- Holds a small soft buffer between the two finger rings of a pair of shears, where the closing stroke ends.
- Datum: a flat on one ring, tapped M2 × 0.4 right through its 2.35 mm wall. Nothing may come through, because a soft lining lies behind.
- The facing ring stops 3.5 mm from the flat.
- Buffer: head 3.4 mm across and 0.8 mm high; stem 2.2 mm across and 0.7 mm long; then a bead 2.8 mm across and 0.7 mm long. It is pushed in and must stay.
- Soft flanges lie 4.5 mm apart on either side.
- Closing load: 30 N along the axis.
- Must tighten with a common key. Wet use.
- One per shears, 4,000 a year.

One opening does two jobs here. A 2 mm hexagon socket, 0.7 mm deep, takes the key, and afterwards it grips the buffer's stem. Behind it a round chamber, 2.8 mm across and 0.7 mm long, lets the bead open out, and it also gives the broach somewhere to run out.

The stud is turned from 303 stainless, which machines easily and stands the wet. The head is 3.8 mm across, which fits between the flanges and leaves a 0.5 mm wall round the chamber. It stands 2.7 mm off the flat, so the 0.8 mm buffer just reaches the facing ring.

A 2.8 mm neck seats on the flat. The 30 N spreads over its 3 mm² ring at about 10 MPa. The threaded end is 2.3 mm long and stops inside the wall.

The part in CadQuery (millimetres):

```python
"""Bumper stud. Screwed tight on its neck; the socket that drives it then holds the tip."""

import math

import cadquery as cq

RELIEF_W = 0.9
RELIEF_DEPTH = 0.25
STUD_NECK = 2.8
STUD_NECK_L = 0.9
STUD_D = 3.8
STUD_L = 2.7
STUD_M = 2
STUD_THREAD = 2.3
SOCKET, SOCKET_L, CHAMBER_D, CHAMBER_L = 2, 0.7, 2.8, 0.7  # for a 2 mm hexagon key, ISO 2936; the tip's bead opens out behind it


def thread_end(d, start, end):
    """Half outline of a threaded end, from its shoulder: relief, thread, chamfer."""
    way, r, core = (1 if end > start else -1), d / 2, d / 2 - RELIEF_DEPTH
    return [(core, start), (core, start + way * RELIEF_W), (r, start + way * RELIEF_W), (r, end - way * RELIEF_DEPTH), (core, end), (0, end)]


stud = (
    cq.Workplane("XZ")
    .polyline([(0, STUD_L), (STUD_D / 2, STUD_L), (STUD_D / 2, STUD_NECK_L), (STUD_NECK / 2, STUD_NECK_L), (STUD_NECK / 2, 0),
               *thread_end(STUD_M, 0, -STUD_THREAD)])
    .close()
    .revolve(360, (0, 0, 0), (0, 1, 0))
)
socket = (
    cq.Workplane("XY")
    .workplane(offset=STUD_L)
    .polygon(6, SOCKET / math.cos(math.pi / 6))
    .extrude(-SOCKET_L)
)
chamber = (
    cq.Workplane("XY")
    .workplane(offset=STUD_L - SOCKET_L)
    .circle(CHAMBER_D / 2)
    .extrude(-CHAMBER_L)
)

result = stud.cut(socket).cut(chamber)
```
